This part links the last two joints of a palletizing arm, whose axes cross at right angles. Take the crossing point as datum.

On the pitch axis, the driving joint's 58 mm output flange ends 55 mm from the datum, with six clearance holes for M5 on a 47 mm circle and a 4 mm dowel. The M5 threads start 5 mm behind its face, in the bearing. Round it, a 95 mm bearing ring reaches to 60 mm. The forearm's end face, 114 mm across, lies at 70 mm, and its seal's lip runs on our part at about 100 mm diameter.

On the roll axis, the next joint drops in from an end face at 85 mm. Its flange is 101 mm across and seats 10 mm deep on six M4 screws on an 84 mm circle, with a 4 mm dowel. Behind that it is 74 mm across and 116 mm long, measured from the end face. A cap closes the outer corner on a 45° plane through the datum, held by two M3 screws.

Each joint gives up to 102 N m, and 25 kg hangs below. Cables pass between the joints. The arm is sealed against dust and water, and every gram costs payload. 400 a year.

Two 114 mm barrels meeting at a right angle, hollow and light, point to a casting. I choose A356 in sand on one core, because 400 a year won't carry a die. The wall is 4.5 mm.

The 45° opening does more than take the cap. It gives a straight way along the pitch axis to the six M5 screws, which go in from inside. They bear on a 7 mm web, faced on its back, with a 36 mm hole for the cables. A 97 mm recess clears the bearing ring and leaves a flat rim for the seal's lip.

At the other end I bore a 101 mm seat, which leaves 6.5 mm of wall. Its ledge is 13 mm thick with a 76 mm bore, so the joint's 74 mm body passes through. The ledge carries the M4 threads, the dowel hole and a 7 mm way for a sensor lead. The cap's screws sit in countersunk holes on the two sides. These holes open into the hollow, and a bare head would let water past, so I bed both heads in neutral-cure silicone, which doesn't corrode the aluminium. Whoever takes the cap off wipes the countersinks clean and lays fresh silicone. Hub, seat and cap face are milled.

CAD program (build123d, mm):

```python
"""Wrist housing. The pitch axis is y, with the forearm toward +y. The roll axis runs along z, and crosses it at the brief's datum, here (0, -158, 0). +z points to the tool, so the part stands upside down."""

import math
from functools import cache
from itertools import accumulate
from typing import NamedTuple
from build123d import *

def polar(r, angle):
    return r * math.cos(math.radians(angle)), r * math.sin(math.radians(angle))


def circle_of(pcd, count, start=0):
    return [polar(pcd / 2, start + 360 * k / count) for k in range(count)]


SHOULDER_Z = 365
UPPER_ARM = 900
FOREARM = 750
WRIST_Y = -158
SEAM_GAP = 1
SEAM_1, SEAM_2, SEAM_4, SEAM_5 = 103, 142, -88, 85  # faces of the joint housings; axis 3 parts like axis 2
SHOULDER_R, ELBOW_R, WRIST_R = 105, 95, 57
SHOULDER_WALL = 6
ARM_WALL = 5
WRIST_WALL = 4.5
UPPER_ROWS = [(190, 185, 356, 93), (255, 186, 354, 84.5), (295, 186, 354, 84), (480, 189, 351, 82),
              (680, 186, 354, 84), (720, 186, 354, 84)]
BAND_Z = 215
HEAD_Z = 600
ELBOW_END_R = 76
HEAD_R = 58


class Lid(NamedTuple):
    """A slanted cover: two points (y, z) of its seam on the link, the rim under it, and its screws as shares of the way round. A cored rim has a boss under each screw."""
    link: str
    tip: tuple
    crown: tuple
    rim: float
    inset: float
    screws: tuple
    cored: bool = False


LIDS = {
    "Shoulder": Lid("shoulder", (-105, -128), (55, 105), 17, 9, (0, 0.12, 0.25, 0.39, 0.61, 0.75, 0.88), cored=True),
    "Lower arm": Lid("upper arm", (360, 125), (226, -105), 17, 9, (0, 0.12, 0.25, 0.39, 0.61, 0.75, 0.88)),
    "Upper arm": Lid("upper arm", (353, UPPER_ARM - 118), (228, UPPER_ARM + 95), 17, 9, (0.08, 0.24, 0.4, 0.6, 0.76, 0.92)),
    "Elbow": Lid("elbow", (-80, 125), (38, -95), 17, 9, (0.08, 0.24, 0.4, 0.6, 0.76, 0.92), cored=True),
    "Forearm": Lid("head", (57, FOREARM - 68), (-22, FOREARM + 57), 14, 8, (0.14, 0.37, 0.63, 0.86)),
}
LID_RIM_T, CORED_RIM_T, RIM_BOSS_D, RIM_BOSS_L = 9, 5, 10, 11


class Bearing(NamedTuple):
    """A crossed roller bearing, drilled to order as the catalogue's screws would slip, and the faces that housing and next link give it."""
    bore: float
    od: float
    width: float
    race: float
    grams: int
    proud: float  # its front face, beyond the housing
    outer_count: int
    outer_pcd: float
    outer_screw: tuple
    keeper_screw: tuple
    sunk: float
    inner_count: int
    inner_pcd: float
    inner_screw: tuple
    dowel: tuple
    flange_d: float  # output flange
    flange_t: float
    seat_d: float  # sensor ring's flange
    seat_t: float
    rim_t: float
    ledge_d: float
    ledge_t: float
    wall_t: float  # next link
    wall_hole: float
    washer_t: float  # steel ring under the link's screws

    back = property(lambda b: b.proud - b.width)
    seat = property(lambda b: b.back - b.seat_t)
    ledge = property(lambda b: b.seat - b.ledge_t)
    face = property(lambda b: b.proud + b.flange_t)
    wall = property(lambda b: b.face + b.wall_t)


RU124 = Bearing(80, 165, 22, 123, 2610, 12, 16, 150, (6, 35), (6, 20), 8, 12, 98, (8, 40), (6, 12), 116, 8, 173, 8, 4, 140, 16, 12, 70, 3)
RU66 = Bearing(35, 95, 15, 65, 620, 10, 6, 84, (4, 25), (4, 14), 5, 6, 47, (5, 25), (4, 8), 58, 5, 101, 5, 2, 76, 13, 7, 36, 0)
BACK_STOCK = 1.5  # cast on the inside of a hub's wall, and faced off where the screws bear
NOTCH_D = 7  # way for the torque sensor's lead
PITCH = {2.5: 0.45, 3: 0.5, 4: 0.7, 5: 0.8, 6: 1, 8: 1.25, 10: 1.5, 12: 1.75, 16: 2, 20: 2.5}
CLEAR = {3: 3.4, 4: 4.5, 5: 5.5, 6: 6.6, 8: 9, 10: 11, 12: 13.5, 16: 17.5}
DOWN = (Align.CENTER, Align.CENTER, Align.MAX)


class Holes(NamedTuple):
    """Like holes that go down from a plane. kind: drill, tap or ream. sink: a countersink's diameter. fine: a fine thread's pitch."""
    plane: Plane
    points: list
    d: float
    depth: float
    kind: str = "drill"
    blind: bool = False
    sink: float = 0
    fine: float = 0

    pitch = property(lambda h: h.fine or PITCH[h.d])


def level(z, down=False):
    """The plane at that height, facing up or down; a point (x, y) on the lower one lies at (x, -y)."""
    return Plane((0, 0, z), (1, 0, 0), (0, 0, -1 if down else 1))


def places(holes, lift=0):
    """Where screws sit in these holes, lift above their plane."""
    return [holes.plane.location * Pos(x, y, lift) for x, y in holes.points]


def drill(patterns):
    """Cuts the holes from the part being built. A blind thread has three pitches of core hole under it."""
    for holes in patterns:
        with Locations(*places(holes)):
            Cylinder(holes.d / 2, holes.depth, align=DOWN, mode=Mode.SUBTRACT)
            if holes.kind == "tap" and holes.blind:
                Cylinder((holes.d - holes.pitch) / 2, holes.depth + 3 * holes.pitch, align=DOWN, mode=Mode.SUBTRACT)
            if holes.sink:
                Cone(holes.d / 2, holes.sink / 2, (holes.sink - holes.d) / 2, align=DOWN, mode=Mode.SUBTRACT)


def chamfered(outline):
    """An outline's points; a third number breaks that corner by so much."""
    points = []
    for before, corner, after in zip(outline[-1:] + outline[:-1], outline, outline[1:] + outline[:1]):
        here = Vector(*corner[:2])
        cut = [here + (Vector(*p[:2]) - here).normalized() * corner[2] for p in (before, after)] if corner[2:] else [here]
        points += [(p.X, p.Y) for p in cut]
    return points


def turn(outline, plane=Plane.XY, mode=Mode.ADD):
    """Revolves an outline of (radius, height) about the plane's z."""
    with BuildSketch(Plane(plane.origin, plane.x_dir, -plane.y_dir)) as half:
        Polygon(*chamfered(outline), align=None)
    revolve(half.sketch, Axis(plane.origin, plane.z_dir), mode=mode)


def ring(inner, outer, z0, z1, plane=Plane.XY, mode=Mode.ADD):
    turn([(inner / 2, z0), (outer / 2, z0), (outer / 2, z1), (inner / 2, z1)], plane, mode)


def section(row):
    inner, outer = Vector(0, *row[0:2]), Vector(0, *row[2:4])
    centre, along, across, pull = (inner + outer) / 2, (outer - inner) / 2, Vector(row[4], 0, 0), 4 / 3 * math.tan(math.pi / 8)
    arms = [along, across, -along, -across, along]
    return Wire([Edge.make_bezier(centre + p, centre + p + q * pull, centre + q + p * pull, centre + q) for p, q in zip(arms, arms[1:])])


def straight(z, inner, outer, half, wall):
    inward = math.copysign(wall, outer - inner)
    return inner + inward, z, outer - inward, z, half - wall


def knee(face, radius, inner, outer, half, throat, heel, wall, z=0, way=1):
    """Sections from a joint's barrel round into its link, fanned about the throat's fillet; heel is the outside radius."""
    side = math.copysign(1, outer - inner)
    across, down, heel = abs(outer - inner) + throat - wall, 2 * radius + throat - wall, heel - wall
    outline = [((across - heel) * k / 4, down) for k in range(4)]
    outline += [(across - heel + polar(heel, a)[1], down - heel + polar(heel, a)[0]) for a in range(0, 91, 15)]
    outline += [(across, (down - heel) * k / 4) for k in range(3, -1, -1)]
    y0, z0 = inner - side * throat, radius + throat
    rows = [(face, z + way * (radius - wall), face, z - way * (radius - wall), radius - wall)]
    for u, v in outline:
        near, share = (throat + wall) / math.hypot(u, v), max(0, 1 - v / (down - heel)) ** 2
        rows.append((y0 + side * u * near, z + way * (z0 - v * near), y0 + side * u, z + way * (z0 - v), radius - wall + (half - radius) * share))
    return rows


def evenly(rows, step):
    """Rows at even steps, on curves that pass through the given ones without overshoot."""
    spans = [math.dist(a[2:4], b[2:4]) for a, b in zip(rows, rows[1:])]
    rates = [[(v - u) / h for u, v in zip(a, b)] for a, b, h in zip(rows, rows[1:], spans)]
    slopes = [rates[0], *([2 * p * q / (p + q) if p * q > 0 else 0 for p, q in zip(a, b)] for a, b in zip(rates, rates[1:])), rates[-1]]
    starts, count, out = [0, *accumulate(spans)], round(sum(spans) / step), []
    for s in (starts[-1] * i / count for i in range(count + 1)):
        k = max(i for i in range(len(spans)) if starts[i] <= s)
        t, h = (s - starts[k]) / spans[k], spans[k]
        out.append([(1 + 2 * t) * (1 - t) ** 2 * a + t * (1 - t) ** 2 * h * p + t * t * (3 - 2 * t) * b + t * t * (t - 1) * h * q
                    for a, b, p, q in zip(rows[k], rows[k + 1], slopes[k], slopes[k + 1])])
    return out


@cache
def skin(link, wall=0):
    """A link's outer body, or with wall the room inside it."""
    step = 24
    if link == "shoulder":
        rows = knee(SEAM_2, SHOULDER_R, SHOULDER_R, -SHOULDER_R, SHOULDER_R, 22, 72, wall, way=-1)
        rows += [straight(z, SHOULDER_R, -SHOULDER_R, SHOULDER_R, wall) for z in (-180, SEAM_1 - SHOULDER_Z)]
    elif link == "upper arm":
        rows = knee(SEAM_2 + SEAM_GAP, SHOULDER_R, 184, 366, 100, 24, 62, wall) + [straight(*row, wall) for row in UPPER_ROWS]
        rows += knee(SEAM_2 + SEAM_GAP, ELBOW_R, 185, 353, 89, 24, 66, wall, UPPER_ARM, -1)[::-1]
    elif link == "elbow":
        rows = knee(SEAM_2, ELBOW_R, 82, -81, 86, 16, 72, wall)
        rows += [straight(165, 79, -79, 80, wall), straight(BAND_Z, ELBOW_END_R, -ELBOW_END_R, ELBOW_END_R, wall)]
    elif link == "head":
        rows, step = knee(SEAM_4, WRIST_R, -WRIST_R, WRIST_R, WRIST_R, 16, 40, wall, FOREARM, -1), 14
        rows += [straight(z, -HEAD_R, HEAD_R, HEAD_R, wall) for z in (HEAD_Z + 30, HEAD_Z)]
    else:
        rows, step = knee(SEAM_4 - SEAM_GAP, WRIST_R, WRIST_Y + WRIST_R, WRIST_Y - WRIST_R, WRIST_R, 6, 20, wall), 12
        rows += [straight(SEAM_5, WRIST_Y + WRIST_R, WRIST_Y - WRIST_R, WRIST_R, wall)]
    sections = [section(row) for row in evenly(rows, step)]
    patches = round(len(sections) / 6)
    ends = [round(k * (len(sections) - 1) / patches) for k in range(patches + 1)]
    sides = [face for a, b in zip(ends, ends[1:]) for face in Shell.make_loft(sections[a:b + 1]).faces()]
    return Solid(Shell([Face(sections[0]), *sides, Face(sections[-1])]))


AXIS_1 = Plane((0, 0, SEAM_1 - SHOULDER_Z), (0, 1, 0), (0, 0, -1))
AXIS_2 = Plane((0, SEAM_2, 0), (1, 0, 0), (0, 1, 0))  # on the shoulder and the upper arm, and axis 3 on the elbow
AXIS_4 = Plane((0, SEAM_4, FOREARM), (1, 0, 0), (0, -1, 0))
AXIS_4_WRIST = Plane((0, SEAM_4, 0), (1, 0, 0), (0, -1, 0))
AXIS_5 = Plane((0, WRIST_Y, SEAM_5), (1, 0, 0), (0, 0, 1))
CAP_SEAM = Plane((0, WRIST_Y, 0), (1, 0, 0), (0, -1, -1))


def flipped(plane, z):
    return Plane(plane.offset(z).origin, plane.x_dir, -plane.z_dir)


def lid_plane(lid):
    """The face that a cover sits on, z outward."""
    tip, crown = Vector(0, *lid.tip), Vector(0, *lid.crown)
    outward = Vector(1, 0, 0).cross(crown - tip).normalized()
    return Plane((tip + crown) / 2, (1, 0, 0), outward if outward.Y * (tip - crown).Y > 0 else -outward)


@cache
def lid_edge(lid):
    """The oval in which a cover's plane cuts the skin, in that plane."""
    plane = lid_plane(lid)
    cut = plane.to_local_coords(skin(lid.link)) & Face.make_rect(320, 360)
    return cut.faces().sort_by(SortBy.AREA)[-1].outer_wire()


@cache
def lid_points(lid, inset, shares):
    """Points inside a cover's edge, at shares of the way round from its tip."""
    edge, tip = lid_edge(lid), lid_plane(lid).to_local_coords(Vector(0, *lid.tip))
    start = edge.param_at_point(edge.closest_points(Vertex(tip * 3))[0])
    points = []
    for share in shares:
        at, along = edge.position_at((start + share) % 1), edge.tangent_at((start + share) % 1)
        inward = Vector(-along.Y, along.X)
        at += inward * (inset * math.copysign(1, -inward.dot(at)))
        points.append((round(at.X, 1), round(at.Y, 1)))
    return points


def lid_oval(lid, inset):
    return Face(Wire(Edge.make_spline([Vector(p) for p in lid_points(lid, inset, tuple(k / 24 for k in range(24)))], periodic=True)))


def lid_holes(lid):
    return [Holes(lid_plane(lid), lid_points(lid, lid.inset, lid.screws), 3, 6.5, "tap", blind=True)]


def seat_holes(b, plane):
    """A housing's ledge: threads for the cartridge, the hole for the dowel that clocks it, and the way for its sensor's lead."""
    ledge = plane.offset(b.seat)
    return [Holes(ledge, circle_of(b.outer_pcd, b.outer_count), b.outer_screw[0], b.ledge_t, "tap"), Holes(ledge, seat_dowel_point(b), b.dowel[0] + 0.1, b.ledge_t),
            Holes(ledge, [polar(b.ledge_d / 2 + 1.5, notch_angle(b))], NOTCH_D, b.ledge_t)]


def seat_dowel_point(b):
    return [polar(b.outer_pcd / 2, 180 / b.outer_count)]


def notch_angle(b):
    return 180 / b.outer_count + 360 / b.outer_count * (b.outer_count // 4)


def seat(b, plane):
    """Bores a housing for its cartridge."""
    turn([(0, 0), (b.seat_d / 2 + 0.8, 0), (b.seat_d / 2, -0.8), (b.seat_d / 2, b.seat), (b.ledge_d / 2, b.seat),
          (b.ledge_d / 2, b.ledge - 0.01), (0, b.ledge - 0.01)], plane, Mode.SUBTRACT)
    drill(seat_holes(b, plane))


def dowel_point(b, sign=1):
    return [polar(b.inner_pcd / 2, sign * 180 / b.inner_count)]


def hub_holes(b, plane):
    """A link's wall, from the joint's side: screws into the bearing, and the dowel that clocks it."""
    return [Holes(flipped(plane, b.face), circle_of(b.inner_pcd, b.inner_count), CLEAR[b.inner_screw[0]], b.wall_t),
            Holes(flipped(plane, b.face), dowel_point(b, -1), b.dowel[0] + 0.1, b.wall_t)]


def hub_outline(b):
    """The recess in which a link takes the joint before it, from its mouth inward."""
    return [(b.od / 2 + 1, SEAM_GAP), (b.od / 2 + 1, b.proud + 1), (b.flange_d / 2, b.proud + 1, 0.8), (b.flange_d / 2, b.face),
            (b.wall_hole / 2, b.face), (b.wall_hole / 2, b.wall)]


def hub(b, plane):
    turn([(0, SEAM_GAP), *hub_outline(b), (0, b.wall)], plane, Mode.SUBTRACT)
    ring(0, b.flange_d, b.wall, b.wall + BACK_STOCK + 0.5, plane, Mode.SUBTRACT)
    drill(hub_holes(b, plane))


def rim_t(lid):
    return CORED_RIM_T if lid.cored else LID_RIM_T


def room_limits(link):
    rims = [lid_plane(lid).offset(-rim_t(lid)) for lid in LIDS.values() if lid.link == link]
    return rims + {
        "shoulder": [AXIS_1.offset(RU124.ledge), AXIS_2.offset(RU124.ledge)],
        "upper arm": [flipped(AXIS_2, RU124.wall + BACK_STOCK)],
        "elbow": [AXIS_2.offset(RU124.ledge), level(BAND_Z - 10)],
        "head": [AXIS_4.offset(RU66.ledge), level(HEAD_Z + 8, down=True)],
        "wrist": [flipped(AXIS_4_WRIST, RU66.wall + BACK_STOCK), AXIS_5.offset(RU66.ledge)],
    }[link]


WALLS = {"shoulder": SHOULDER_WALL, "upper arm": ARM_WALL, "elbow": ARM_WALL, "head": WRIST_WALL, "wrist": WRIST_WALL}


@cache
def room(link):
    """The hollow of a casting, with the openings under its covers."""
    with BuildPart() as hollow:
        add(skin(link, WALLS[link]))
        for limit in room_limits(link):
            split(bisect_by=limit, keep=Keep.BOTTOM)
        for lid in (lid for lid in LIDS.values() if lid.link == link):
            plane = lid_plane(lid)
            extrude(plane.offset(-rim_t(lid)) * lid_oval(lid, lid.rim), rim_t(lid) + 30, dir=plane.z_dir)
            if lid.cored:
                with Locations(*places(lid_holes(lid)[0])):
                    Cone(RIM_BOSS_D / 2, RIM_BOSS_D / 2 + 1, RIM_BOSS_L, align=DOWN, mode=Mode.SUBTRACT)
    return hollow.part


def shell(link):
    """Starts a casting: the skin less its covers and its room, with the covers' threads."""
    add(skin(link))
    lids = [lid for lid in LIDS.values() if lid.link == link]
    for lid in lids:
        split(bisect_by=lid_plane(lid), keep=Keep.BOTTOM)
    add(room(link), mode=Mode.SUBTRACT)
    for lid in lids:
        drill(lid_holes(lid))


def radial(radius, z, angles, at=(0, 0)):
    """Planes that face outward round an axis along z."""
    return [Plane((at[0] + polar(radius, a)[0], at[1] + polar(radius, a)[1], z), (0, 0, 1), (*polar(1, a), 0)) for a in angles]


CAP_SCREW_Z = 15


def wrist_cap_holes():
    """They open into the hollow, so the screws' heads are bedded in silicone."""
    return [Holes(p, [(0, 0)], CLEAR[3], WRIST_WALL + 1, sink=6.9) for p in radial(WRIST_R + 0.1, CAP_SCREW_Z, (0, 180), (0, WRIST_Y))]


with BuildPart() as part:
    shell("wrist")
    split(bisect_by=CAP_SEAM, keep=Keep.BOTTOM)
    hub(RU66, AXIS_4_WRIST)
    seat(RU66, AXIS_5)
    drill(wrist_cap_holes())

result = part.part
```
